This nut clamps an air cylinder's nose in an aluminium bracket.

- Datum: the bracket face that the nut bears on.
- The M14 x 1 nose stands 5 mm out of that face; its last 0.7 mm is chamfered. The hole round it is 14.2 mm.
- Below the axis, the bracket has a relief that starts at the datum and is 5 mm wide, with its floor 12 mm from the axis and a 1 mm fillet where the floor meets the datum. Beyond it the bracket rises to 10.5 mm from the axis. The nut must turn inside the relief.
- A fitter tightens it with an ordinary open spanner to 10 N m.
- Knocks along the axis reach 340 N.
- Indoors, light oil mist; it stays in view.
- 1,000 a year.

Room to turn decides the size. At 19 mm across flats the corners swing 11.0 mm from the axis and clear the relief's floor by 1.0 mm. The bevel keeps them 0.8 mm off the fillet. A thickness of 4 mm leaves 1 mm free in the relief and ends before the nose's chamfer, so every turn of thread carries.

10 N m gives about 10 / (0.2 × 0.014) = 3,600 N of clamping, ten times the knock. Spread over the bearing ring of about 113 mm², that is 32 MPa on the aluminium, which it bears easily.

Hexagon bar in brass C360 brings the flats with it. The lathe only faces, bevels, drills and taps, and nickel plating follows. Both faces have a 30° bevel and a broken thread edge, so the nut can go on either way round.

CAD program (build123d, mm):

```python
"""Mounting nut."""

import math
from build123d import *

EDGE = 0.3  # broken edges and lead-ins
NOSE_D = 14
MOUNT_NUT_AF = 19
MOUNT_NUT_T = 4
NUT_BEVEL, BEVEL_RUN_OUT = 30, 0.1  # the bevel starts just inside the flats


def half_section(points):
    """A sketch through (diameter, z) points, to be revolved about Z."""
    with BuildSketch(Plane.XZ) as section:
        Polygon(*[(d / 2, z) for d, z in points], align=None)
    return section.sketch


def bevel_height(across_flats):
    """How far a hexagon's bevel runs down its corners."""
    return across_flats / 2 * (1 / math.cos(math.radians(30)) - 1) * math.tan(math.radians(NUT_BEVEL))


def corners(across_flats):
    return across_flats / math.cos(math.radians(30))


def hexagon_bevel(across_flats, face, way):
    """The ring that a hexagon's bevel takes off at the face that looks along way."""
    beyond = 2 * corners(across_flats) - across_flats
    return half_section([(across_flats - BEVEL_RUN_OUT, face), (beyond - BEVEL_RUN_OUT, face - way * 2 * bevel_height(across_flats)), (beyond, face)])


across_flats = MOUNT_NUT_AF
thickness = MOUNT_NUT_T
thread = NOSE_D

with BuildPart() as nut:
    with BuildSketch():
        RegularPolygon(across_flats / 2, 6, major_radius=False)
    extrude(amount=thickness)
    for face, way in ((0, -1), (thickness, 1)):
        revolve(hexagon_bevel(across_flats, face, way), Axis.Z, mode=Mode.SUBTRACT)
    Hole(thread / 2)
    chamfer(nut.edges().filter_by(GeomType.CIRCLE).group_by(SortBy.RADIUS)[0], EDGE)

result = nut.part
```
